The carriage of a robot track is driven by a pinion that runs along fixed teeth. Six equal lengths, butted in a row, make an 8.8 m run.
- Datum: the track's centre plane (y = 0) and the milled seat (z = 0).
- Pinion: module 3, 30 teeth, 20°, face from z 2 to 32. The pitch line lies at y 279, with the teeth toward the centre plane.
- A milled shoulder 5 mm high stands at y 305 to back the piece.
- The seat has M8 threads at y 295, every 105 mm without a break along the whole run.
- The pitch must carry on across every joint.
- Driving force: 4 kN rated, 7.7 kN peak, both ways, at up to 1 m/s.
- Oiled by a felt wheel; graphite dust settles on it.
- 240 a year.

With 156 teeth a length is 156 × π × 3 = 1,470.27 mm, almost exactly 14 of the seat's 105 mm spacings. The error adds up to 0.66 mm at the outermost lengths. The 14 holes are therefore 10 mm, which gives an M8 screw 1 mm of room each way; 9 mm would give only 0.5.

Each end falls in the middle of a gap and is cut 0.1 mm short, so all 156 teeth are whole and a joint leaves the working flanks alone.

The section is 29 mm square. It fills the distance from tooth tips to shoulder, and leaves 7 mm between tooth root and hole. If one tooth takes the peak over 27 mm of contact, its root sees 7,700 / (27 × 3 × 0.48) = 198 MPa.

Ends cut through the middle of a tooth would be too weak for that. With half the thickness a half tooth sees four times the stress, about 790 MPa at the peak and 410 at the rated force, while C45 under its hardened skin yields at about 430 at best; the 0.2 mm gap at a joint would leave it without backing.

With its ends in gaps, a length has a gap at its middle too. The carriage's designer is asked to draw the pinion and the felt wheel turned to mesh with that, half a tooth from where a tooth at the middle would put them.

C45 bar is sawn and drilled, and its teeth are milled with a form cutter. The teeth are induction hardened against wear in dust, then ground, and the bar is phosphated to hold oil.

The part in CadQuery (millimetres):

```python
"""Toothed rack."""

import math
import cadquery as cq

BACKLASH = 0.05
MODULE = 3
RAIL_PITCH = 105
TOOTH_BAR = 29
RACK_TEETH = 156
RACK_LINE = 279
RACK_SCREW_Y = 295
RACK_SCREWS = 14
RACK_HOLE_D = 10


def row(pitch, count):
    return [pitch * (k - (count - 1) / 2) for k in range(count)]


RACK_HOLES = [(x, RACK_SCREW_Y) for x in row(RAIL_PITCH, RACK_SCREWS)]
RACK_LENGTH = RACK_TEETH * math.pi * MODULE

m, slope = MODULE, math.tan(math.radians(20))
tip, half = RACK_LINE - m, math.pi * m / 4 + BACKLASH / 2
root = tip + 2.25 * m
gap = [
    (-half - m * slope, tip),
    (1.25 * m * slope - half, root),
    (half - 1.25 * m * slope, root),
    (half + m * slope, tip),
]
# each end halves a gap, so that every tooth is whole
teeth = [(x + u, v) for x in row(math.pi * m, RACK_TEETH + 1) for u, v in gap][2:-2]
end = RACK_LENGTH / 2 - 0.1

result = (
    cq.Workplane("XY")
    .polyline([(-end, root), *teeth, (end, root), (end, tip + TOOTH_BAR), (-end, tip + TOOTH_BAR)])
    .close()
    .pushPoints(RACK_HOLES)
    .circle(RACK_HOLE_D / 2)
    .extrude(TOOTH_BAR)
)
```
